Each arm of a quadcopter ends in a motor pad that needs a landing foot and edge protection. This hand fits two arms: 10,000 a year.

Datum: motor axis at the arm's underside, x outward. The arm is 5 mm thick and 12.4 mm wide up to x = -19. Its pad's corners are (-4, ±12), (8.5, 11.5), (12.5, 1), (12.5, -3.5), (19, -9) and (7, -12.5), all rounded. Its middle is open: a 9.4 mm hole on the axis, and two slots 19 mm long and 5.4 mm wide that cross there, along x and y.

Four M3 screws come from below on a 16 mm circle at 45 degrees to x, into the motor's threads, which start 5 mm up and are 3.5 mm long. The motor must stay firmly clamped even if the guard is torn off. Its spinning bell, 14.3 mm in radius, starts 10.9 mm up.

The ground is 7.5 mm below the arm. One foot may take 86 N. Expect concrete and stones.

TPU takes scraping and blows, and at this volume it is injection moulded. A tray with a rim of about 1.4 mm wraps the pad from x = -11.5 outward, with 0.2 mm of play. The rim stops 0.2 mm below the arm's top, well under the bell.

The foot reaches the full 7.5 mm down. Its flat end is about 6.5 mm across, so 86 N presses with 2.6 MPa. It widens to 22 mm at the root, and a hollow from above thins its middle from 7.5 to 3 mm. The four ribs left between the screw holes are still about 5 mm thick, so they set the cooling time and may sink a little. They carry the 86 N past the pad's opening to the metal round it, over about 110 mm² in all, so at 0.8 MPa in shear.

Clamping the motor through soft plastic would let it work loose. So two screws on one diagonal pass through 6.2 mm holes and bear on the arm itself. The other two, at (5.7, -5.7) and (-5.7, 5.7), hold the guard, with 1.5 mm of TPU under their heads. The side toward the frame is open, and the rim's ends lean 3 degrees where the mould shuts.

The model, in build123d:

```python
"""Arm guard B: guard A mirrored in y. z = 0 is the ground, 7.5 mm below the arm's underside, the brief's datum."""

import functools
import math
from build123d import *

BOTTOM_Z, BOTTOM_T = 4.5, 3
ARM_HALF = 6.2
ARM_Z = BOTTOM_Z + BOTTOM_T
M3_CLEAR = 3.2
HEAD_CLEAR = 6.2
DRAFT = 1
SHUT_OFF = 3  # the lean of an edge along which a mould's core shuts on its cavity
MOTOR_PAD = [(-19, -ARM_HALF, 20), (-4, -12, 12), (8.5, -11.5, 8), (12.5, -1, 8), (12.5, 3.5, 6), (19, 9, 1.6), (7, 12.5, 20), (-4, 12, 12), (-19, ARM_HALF, 20)]
MOTOR_PCD = 16
GUARD_WALL, GUARD_PLAY, GUARD_START = 1.5, 0.2, -11.5
GUARD_LOW, GUARD_TOP, GUARD_SEAT = 5.3, 12.3, 6
FOOT_D, FOOT_ROOT_D, FOOT_CORE_D, FOOT_CORE_Z = 9, 22, 7, 3


def polar(radius, degrees):
    return radius * math.cos(math.radians(degrees)), radius * math.sin(math.radians(degrees))


def outline(corners, grow=0):
    """A face inside the corners (x, y) or (x, y, radius), all of its edges moved out by grow."""
    points = [Vector(c[0], c[1]) for c in corners]
    if sum(a.cross(b).Z for a, b in zip(points, points[1:] + points[:1])) < 0:
        return outline(corners[::-1], grow)
    runs = []
    for k, corner in enumerate(corners):
        come, go = (points[k] - points[k - 1]).normalized(), (points[(k + 1) % len(points)] - points[k]).normalized()
        turn = math.atan2(come.cross(go).Z, come.dot(go))
        out = Vector(come.Y + go.Y, -come.X - go.X).normalized()
        at = points[k] + out * (grow / math.cos(turn / 2))
        radius = corner[2] + math.copysign(1, turn) * grow if len(corner) > 2 and abs(turn) > 1e-6 else 0
        if radius > 0:
            back, sag = radius * math.tan(abs(turn) / 2), radius * (1 / math.cos(turn / 2) - 1)
            runs.append([at - come * back, at - out * math.copysign(sag, turn), at + go * back])
        else:
            runs.append([at])
    edges = []
    for run, after in zip(runs, runs[1:] + runs[:1]):
        edges += [Edge.make_three_point_arc(*run)] if len(run) == 3 else []
        edges.append(Edge.make_line(run[-1], after[0]))
    return Face(Wire(edges))


def lathe_section(corners):
    """A section (radius, z) to revolve about z."""
    return Plane.XZ * outline(corners)


MOTOR_HOLES = [polar(MOTOR_PCD / 2, 45 + 90 * k) for k in range(4)]


def tray(corners, low, floor, top):
    """A drafted tray round the end of a plate, and the pocket that the plate lies in."""
    slope = math.tan(math.radians(DRAFT))
    with BuildPart() as shell:
        extrude(Plane.XY.offset(top) * outline(corners, GUARD_PLAY + GUARD_WALL), low - top, taper=DRAFT)
        chamfer(shell.faces().sort_by(Axis.Z)[0].edges(), 0.6)
    with BuildPart() as pocket:
        extrude(Plane.XY.offset(top) * outline(corners, GUARD_PLAY + (top - floor) * slope), floor - top, taper=DRAFT)
    return shell.part, pocket.part


def tray_mouth(edge, inward, lean):
    """The plane through the edge of a tray's floor where the plate comes in, its top leaning inward."""
    return Plane(edge, z_dir=(*inward, -math.tan(math.radians(lean))))


def counterbore(seat, top):
    """The section of a moulded hole for an M3 button head that comes from below."""
    head, slope = HEAD_CLEAR / 2, math.tan(math.radians(DRAFT))
    return lathe_section([(0, -1), (head + (seat + 1) * slope, -1), (head, seat), (M3_CLEAR / 2, seat), (M3_CLEAR / 2, top), (0, top)])


def screw_pocket(seat, top):
    with BuildPart() as pocket:
        revolve(counterbore(seat, top), Axis.Z)
    return pocket.part


GUARD_PLAN = [(-40, -ARM_HALF), *MOTOR_PAD, (-40, ARM_HALF)]
GUARD_MOUTH = (GUARD_START, 0, ARM_Z), (1, 0)
GUARD_HOLES, CLAMP_HOLES = MOTOR_HOLES[0::2], MOTOR_HOLES[1::2]  # one diagonal's screws carry the guard; the other's pass through it and bear on the arm


def foot_core():
    """The hollow in a guard's foot."""
    with BuildPart() as core:
        revolve(lathe_section([(0, FOOT_CORE_Z), (FOOT_CORE_D / 2 - 1, FOOT_CORE_Z), (FOOT_CORE_D / 2, ARM_Z), (0, ARM_Z)]), Axis.Z)
    return core.part


@functools.cache
def make_guard_a():
    """About the motor's axis, the arm coming from -x."""
    shell, pocket = tray(GUARD_PLAN, GUARD_LOW, ARM_Z, GUARD_TOP)
    foot = [(0, 0), (FOOT_D / 2, 0, 3), (FOOT_D / 2 + 3, 3, 6), (FOOT_ROOT_D / 2, GUARD_LOW), (FOOT_ROOT_D / 2, GUARD_LOW + 1), (0, GUARD_LOW + 1)]
    with BuildPart() as guard:
        add(shell)
        revolve(lathe_section(foot), Axis.Z)
        add(pocket, mode=Mode.SUBTRACT)
        for lean in (-DRAFT, SHUT_OFF):  # the floor's end, and the ends of the rim
            split(bisect_by=tray_mouth(*GUARD_MOUTH, lean), keep=Keep.TOP)
        add(foot_core(), mode=Mode.SUBTRACT)
        with Locations(*GUARD_HOLES):
            add(screw_pocket(GUARD_SEAT, ARM_Z), mode=Mode.SUBTRACT)
        with Locations(*CLAMP_HOLES):
            add(screw_pocket(ARM_Z + 0.1, ARM_Z + 1), mode=Mode.SUBTRACT)
    return guard.part


piece = make_guard_a()
plane = Plane.XZ

with BuildPart() as twin:
    add(piece)
    mirror(about=plane, mode=Mode.REPLACE)

result = twin.part
```
